This body carries the jaws and screw of a swivel machine vise. X runs from the swivel axis toward the fixed jaw, Z from the underside.

- It turns on a flat base about a 16 mm pin, 9.5 high. M10 bolts at Y ±63 end at Z 29. A line on its rim, radius 79.5, reads the base's scale.
- Screw axis: Z 33. A 17 x 30 x 4 bearing pushes 32 kN toward −X on a face at X −149, followed by a 30 mm shoulder, 8 long. Journal 17, oiled; 30 mm collar at X −162.5.
- Nut: 39.85 wide, down to Z 18, moving between X −137 and 104. Its first 13.8 mm, at the −X end, are a round 28 mm nose, which follows the screw's shoulder into the bearing's housing. Its wings, 59 wide, Z 36.15 to 47.95, pull up with 12 kN; they start behind the nose, 51 wide, and reach full width in 10 mm.
- Moving jaw: 100 wide, on Z 62, back to X −152, guided 5 mm deep.
- Fixed jaw: 28 kN, on a half-sunk 10 x 8 key at X 86.5 and two M8 x 70 screws from below at X 73, Y ±40, entering it 17 mm.
- Chips and coolant must get out.

One stiff piece has to close the loop between the bearing and the fixed jaw, so the body is a single grey iron casting, made round one core.

A 40 mm channel splits the top into two ways. Under them run grooves 60 mm wide, and the 14 mm of iron above each groove holds the nut's wings down. Channel and grooves are open at the fixed-jaw end, so the T-slot cutter and later the nut can enter.

The bearing sits in a 30.5 mm bore, 15 deep, which the screw's shoulder nearly fills; that keeps chips off it. Behind it stand 13.5 mm of wall. The wall's top is cut to Z 56, so the jaw's guide passes over it, and a pressed-in oiler there feeds the journal.

Windows 52 mm long in both sides let chips out, and a rimmed flange leads coolant to gaps beside the ears. The ears have open 14 mm slots for the bolts. The ways and the key slot are ground.

The part in FreeCAD (millimetres):

```python
"""Body."""

import FreeCAD as App
import Part
from FreeCAD import Vector
from math import acos, atan2, cos, degrees, radians, sin, tan

line_w, line_angle = 0.25, 60  # the index is an engraved vee
index_angle = 17  # the index and the scale's zero stand beside the ear's slot
slot_w = 14
track_r = 63
spigot_d = 16
jaw_w, flange_w = 100, 142
bed_x0, bed_x1, bed_h, bed_corner, bed_draft = -164, 104, 62, 8, 1
flange_x0, flange_x1, flange_corner, flange_draft = -185, 125, 14, 3
floor_h, rim_h, rim_w, rim_gap, gap_slope, gap_r = 9.5, 15, 7, 67, 35, 4
ear_r, pad_root_w, pad_tip_w, pad_h, pad_y, pad_r = 79.5, 55, 32, 17.5, 51, 1
window_x0, window_x1, window_top, window_edge = -140, -88, 33, 1.5
boss_x, boss_w, housing_d = -134, 40, 30.5  # the end wall's boss, in which the thrust bearing and the screw's shoulder lie sunk
axis_h = 33
channel_w, chamber_w, groove_w, groove_z0, groove_z1 = 40, 52, 60, 36, 48
channel_r, groove_r = 9, 21  # both run out in front of the boss
wall_x0, wall_x1, wall_h, spot_d = -162.5, -149, 56, 33  # the seats of collar and bearing; the jaw's tongue passes over the wall
oiler_d = 6
oiler_l = 6
oil_hole_d = 3
index_w, index_h = 10, 7  # a line on a milled pad of the far ear, flush with the scale's edge
key_x = 86.5
key_w = 10
key_h = 8
bed_slot_w = key_w - 0.03
hold_x, hold_y, hold_seat = 73, 40, 9  # M8 x 70 screws of the fixed jaw
stock = 2  # the usual machining stock on the castings
m8_clear = 9
m8_head = 15
relief_l = 3
journal_d = 17
washer_t = 1
cage_t = 2
shoulder_x = wall_x1 + 2 * washer_t + cage_t
channel_x = boss_x + 1
line_depth = line_w / 2 / tan(radians(line_angle / 2))
index_place = App.Placement(Vector(), App.Rotation(Vector(0, 0, 1), 90 + index_angle)) * App.Placement(
    Vector(ear_r, 0, 0), App.Rotation(Vector(0, 1, 0), 90)
)
journal_x = wall_x0 + relief_l + 1 - shoulder_x
oiler_x = (shoulder_x + journal_x + wall_x1) / 2

X, Y, Z = Vector(1, 0, 0), Vector(0, 1, 0), Vector(0, 0, 1)


def block(x0, x1, width, z0, z1):
    """A box that is centred on the XZ plane."""
    return Part.makeBox(x1 - x0, width, z1 - z0, Vector(x0, -width / 2, z0))


def softened(prism, axis, r):
    """Rounds the edges of a straight-edged prism that run along an axis."""
    edges = [e for e in prism.Edges if abs(e.tangentAt(e.FirstParameter).dot(axis)) > 0.999]
    return prism.makeFillet(r, edges)


def rounded(x0, x1, width, r0, r1):
    """The corner arcs of a rectangle, with radius r0 at x0 and r1 at x1."""
    y0, y1 = width / 2 - r0, width / 2 - r1
    return [
        (x1 - r1, y1, r1, 0, 90),
        (x0 + r0, y0, r0, 90, 180),
        (x0 + r0, -y0, r0, 180, 270),
        (x1 - r1, -y1, r1, 270, 360),
    ]


def outline(arcs, z, inset=0):
    """The closed wire of arcs (x, y, radius, start, end) and the lines between them."""
    curves = [Part.makeCircle(r - inset, Vector(x, y, z), Z, start, end) for x, y, r, start, end in arcs]
    edges = []
    for curve, following in zip(curves, curves[1:] + curves[:1]):
        edges.append(curve)
        p = curve.valueAt(curve.LastParameter)
        q = following.valueAt(following.FirstParameter)
        if p.distanceToPoint(q) > 1e-5:
            edges.append(Part.makeLine(p, q))
    return Part.Wire(edges)


def drafted(arcs, z0, z1, draft):
    """A solid on an outline at z0 that narrows towards z1."""
    inset = (z1 - z0) * tan(radians(draft))
    return Part.makeLoft([outline(arcs, z0), outline(arcs, z1, inset)], True, True)


def edges_in(shape, *limits):
    """The edges that lie wholly in a box, given by its least and greatest x, y and z."""
    box = App.BoundBox(*limits)
    return [e for e in shape.Edges if box.isInside(e.BoundBox)]


def floor_edges(shape, x0, x1, width):
    """Selects the edges at the floor's height that lie wholly in a rectangle."""
    return edges_in(shape, x0, -width / 2, floor_h - 0.1, x1, width / 2, floor_h + 0.1)


def drilled(d, depth):
    """A blind hole down from the origin, with the drill's point."""
    point = Part.makeCone(0, d / 2, 0.3 * d, Vector(0, 0, -depth - 0.3 * d))
    return Part.makeCylinder(d / 2, depth, Vector(0, 0, -depth)).fuse(point)


def engraved(start, end):
    """A vee along X, in a face that lies on z = 0."""
    points = [(0, -line_depth), (line_w, line_depth), (-line_w, line_depth), (0, -line_depth)]
    vee = Part.makePolygon([Vector(start, y, z) for y, z in points])
    return Part.Face(vee).extrude(Vector(end - start, 0, 0))


def body_casting():
    """The outside of the body, before the core takes its room."""
    # Bed, drawn at its foot
    spread = (bed_h - floor_h) * tan(radians(bed_draft))
    plan = rounded(bed_x0 - spread, bed_x1 + spread, jaw_w + 2 * spread, bed_corner + spread, 1.5 + spread)
    bed = drafted(plan, floor_h, bed_h, bed_draft)

    # Ears
    r = 3
    tip_r = ear_r - floor_h * tan(radians(flange_draft)) - 0.2
    lean = atan2((pad_root_w - pad_tip_w) / 2, ear_r - jaw_w / 2)
    root_x, root_y = pad_root_w / 2 - r, jaw_w / 2 - r * tan(lean / 2)
    turn = lean + acos((root_x * cos(lean) + root_y * sin(lean)) / (tip_r - r))
    tip_x, tip_y = (tip_r - r) * cos(turn), (tip_r - r) * sin(turn)
    a, b = degrees(lean), degrees(turn)
    half = [
        (root_x, root_y, r, 0, a),
        (tip_x, tip_y, r, a, b),
        (0, 0, tip_r, b, 180 - b),
        (-tip_x, tip_y, r, 180 - b, 180 - a),
        (-root_x, root_y, r, 180 - a, 180),
    ]
    plan = half + [(-x, -y, radius, start + 180, end + 180) for x, y, radius, start, end in half]
    pads = drafted(plan, floor_h, pad_h + stock, flange_draft)
    ears = Part.makeCylinder(2 * ear_r, floor_h).fuse(pads)
    ears = ears.makeFillet(2, floor_edges(ears, -ear_r, ear_r, 2 * ear_r))
    ears = ears.common(Part.makeCone(ear_r, ear_r - bed_h * tan(radians(flange_draft)), bed_h))

    # Flange, with a rim round its gutter that is open beside the ears
    gutter_r = flange_corner - rim_w
    plan = rounded(flange_x0 + rim_w, flange_x1 - rim_w, flange_w - 2 * rim_w, gutter_r, gutter_r)
    gutter = drafted(plan, floor_h, rim_h, -10)
    top = rim_h + 0.1
    half = [(rim_gap / 2, floor_h), (rim_gap / 2 + (top - floor_h) * tan(radians(gap_slope)), top), (rim_gap, top), (rim_gap, bed_h)]
    points = half + [(-x, z) for x, z in half[::-1]]
    gap = Part.makePolygon([Vector(x, -ear_r, z) for x, z in points + points[:1]])
    gap = Part.Face(gap).extrude(Vector(0, 2 * ear_r, 0))
    gap = gap.makeFillet(
        gap_r, edges_in(gap, 1 - rim_gap, -ear_r - 1, floor_h + 1, rim_gap - 1, ear_r + 1, top + 1)
    )

    plan = rounded(flange_x0, flange_x1, flange_w, flange_corner, flange_corner)
    casting = drafted(plan, 0, rim_h, flange_draft).cut(gutter)
    casting = casting.makeFillet(1.5, [e for e in casting.Edges if e.BoundBox.ZMin > rim_h - 0.1])
    casting = casting.makeFillet(3, floor_edges(casting, flange_x0, flange_x1, flange_w))
    casting = casting.cut(gap).fuse(bed).removeSplitter()
    casting = casting.makeFillet(3, floor_edges(casting, bed_x0 - 2, bed_x1 + 2, jaw_w + 4))
    return casting.fuse(ears).removeSplitter()


def body_core():
    """Chamber, channel and window as cast."""
    back = 2 * (boss_x - window_x0)
    half = [(boss_x, boss_w / 2), (boss_x - back, boss_w / 2 + back)]
    points = half + [(x, -y) for x, y in half[::-1]]
    boss = Part.makePolygon([Vector(x, y, floor_h) for x, y in points + points[:1]])
    boss = softened(Part.Face(boss).extrude(Vector(0, 0, window_top - floor_h)), Z, 2)
    boss = block(flange_x0, flange_x1, flange_w, -floor_h, floor_h).fuse(boss)
    boss = boss.makeFillet(2, floor_edges(boss, bed_x0, bed_x1, jaw_w))

    # Window, with rounded mouths
    window_l = window_x1 - window_x0
    more = window_edge + 0.5
    mouth_y = -jaw_w / 2 - 1
    mouth = Part.makeBox(
        window_l + 2 * more, 7, window_top + 2 * more, Vector(window_x0 - more, mouth_y - 7, -more)
    )
    window = Part.makeBox(window_l, -mouth_y, window_top, Vector(window_x0, mouth_y, 0))
    window = softened(window, Y, 3).fuse(softened(mouth, Y, 3 + more))
    window = window.makeFillet(
        window_edge,
        edges_in(
            window,
            window_x0 - 0.5, mouth_y - 0.1, -0.5,
            window_x1 + 0.5, mouth_y + 0.1, window_top + 0.5,
        ),
    )
    window = window.fuse(window.mirror(Vector(), Y)).removeSplitter()

    chamber = softened(block(boss_x, bed_x1 + 8, chamber_w, floor_h, groove_z1 - stock), X, 4)
    channel = block(boss_x, bed_x1 + 8, channel_w - 2 * stock, groove_z0, groove_z0 + bed_h)
    return window.fuse(chamber).fuse(channel).removeSplitter().cut(boss)


body = body_casting().cut(body_core())

# Channel, which runs on over the end wall, and grooves for the nut's wings
body = body.cut(block(flange_x0, flange_x1, channel_w, wall_h, bed_h))
for width, r, top in ((channel_w, channel_r, bed_h), (groove_w, groove_r, groove_z1)):
    length = flange_x1 - flange_x0
    body = body.cut(softened(block(channel_x, channel_x + length, width, groove_z0, top), Z, r))

# Bearing housing, journal, collar seat and oil way
oiler = drilled(oiler_d, oiler_l + 1)
oiler.translate(Vector(oiler_x, 0, wall_h))
for tool in (
    Part.makeCylinder(housing_d / 2, boss_x - wall_x1, Vector(wall_x1, 0, axis_h), X),
    Part.makeCylinder(journal_d / 2, wall_x1 - wall_x0, Vector(wall_x0, 0, axis_h), X),
    Part.makeCylinder(spot_d / 2, 5, Vector(wall_x0 - 5, 0, axis_h), X),
    oiler,
    Part.makeCylinder(oil_hole_d / 2, wall_h - axis_h, Vector(oiler_x, 0, axis_h)),
):
    body = body.cut(tool)

# Key slot and screws of the fixed jaw
body = body.cut(block(key_x - bed_slot_w / 2, key_x + bed_slot_w / 2, 2 * ear_r, bed_h - key_h / 2, bed_h))
for y in (hold_y, -hold_y):
    body = body.cut(Part.makeCylinder(m8_clear / 2, bed_h, Vector(hold_x, y, 0)))
    body = body.cut(Part.makeCylinder(m8_head / 2, hold_seat, Vector(hold_x, y, 0)))

# Pivot, bolt slots, nut seats and index
body = body.cut(Part.makeCylinder(spigot_d / 2, floor_h))
slot = outline([(0, track_r, slot_w / 2, 180, 360), (0, 2 * ear_r - track_r, slot_w / 2, 0, 180)], 0)
slot = Part.Face(slot).extrude(Vector(0, 0, pad_h + stock))
nut_seat = softened(Part.makeBox(pad_root_w, ear_r, rim_h, Vector(-pad_root_w / 2, pad_y, pad_h)), X, pad_r)
for tool in (slot, nut_seat):
    body = body.cut(tool).cut(tool.mirror(Vector(), Y))

index_pad = block(-index_h, 0, index_w, -stock, 0)
index_pad.Placement = index_place
index_line = engraved(-index_h, 1)
index_line.Placement = index_place
body = body.fuse(index_pad).cut(index_line)

result = body.removeSplitter()
Part.show(result)
```
